Each of a drone's four folding arms swings on one pin, which passes through a fork on the frame and a knuckle on the arm. The fork's two ears are bored 8 mm, stand 28 mm apart and measure 70 mm over their outer faces; between them the knuckle turns on two plain bushes of 8.04 mm bore, each 10 mm long and close to an ear. Flight loads bypass the pin, but until the arm is locked its 4 kg, acting about 0.6 m out, tip the pin with 24 N m; it lives outdoors among crop chemicals, must come out with hand tools when an arm is changed, and is needed 1,200 times a year.

A plain pin would need a clip at each end. A barrel with a head at one end and an M6 thread in the other can be closed with an ordinary screw and drawn again in the workshop. It is turned from 303 stainless bar, which machines well, and is then passivated against the spray.

The shank is 7.96 mm, a running fit in the bushes. It is 69.9 mm long, 0.1 mm less than the fork, so the screw's head bears on the ear and not on the barrel's end. The 24 N m act over the 28 mm gap as 860 N. With 5 mm from each ear to the middle of its bush, that bends the shank with 4.3 N m, or 87 MPa.

The thread is 14 mm deep and its drilled hole ends inside the 21 mm ear, so the part that the bushes load stays solid. The head is 14 × 3 mm, with a 2 mm slot to hold it while the screw is tightened.

The model, in OpenSCAD:

```openscad
// Pivot barrel. Head on z = 0, with a slot for holding it; the far end is tapped M6.

$fn = 96;
eps = 0.01;

EAR_HALF = 35;
PIVOT_D = 8;
PIVOT_HEAD = [14, 3];  // diameter, height

BARREL_L = 2 * EAR_HALF - 0.1;
BARREL_R = PIVOT_D / 2 - 0.02;
BARREL_SLOT = [2, 1.5];  // width, depth
BARREL_SHANK = [
    [BARREL_R - 0.4, -BARREL_L],
    [BARREL_R, 1.5 - BARREL_L],
    [BARREL_R, 0],
    [PIVOT_HEAD[0] / 2, 0]
];
BARREL_HEAD = [
    [PIVOT_HEAD[0] / 2, PIVOT_HEAD[1] - 0.8],
    [PIVOT_HEAD[0] / 2 - 0.8, PIVOT_HEAD[1]]
];

head = PIVOT_HEAD[0];
high = PIVOT_HEAD[1];
wide = BARREL_SLOT[0];
deep = BARREL_SLOT[1];

// A tapped hole, going up from z = 0: the thread at its full diameter,
// then the tap drill two pitches deeper, with a conical bottom.
module tapped(size, tap_depth, pitch) {
    r = (size - pitch) / 2;
    depth = tap_depth + 2 * pitch;
    rotate_extrude()
        polygon([
            [0, -1],
            [size / 2, -1],
            [size / 2, tap_depth],
            [r, tap_depth],
            [r, depth],
            [0, depth + 0.6 * r]
        ]);
}

// Revolves (radius, height) points about the z axis.
module turn(profile) {
    rotate_extrude()
        polygon(profile);
}

difference() {
    turn(concat([[0, -BARREL_L]], BARREL_SHANK, BARREL_HEAD, [[0, high]]));

    // Slot across the head
    translate([-head, -wide / 2, high - deep])
        cube([2 * head, wide, deep + eps]);

    // M6 thread in the far end
    translate([0, 0, -BARREL_L])
        tapped(size = 6, tap_depth = 14, pitch = 1);
}
```
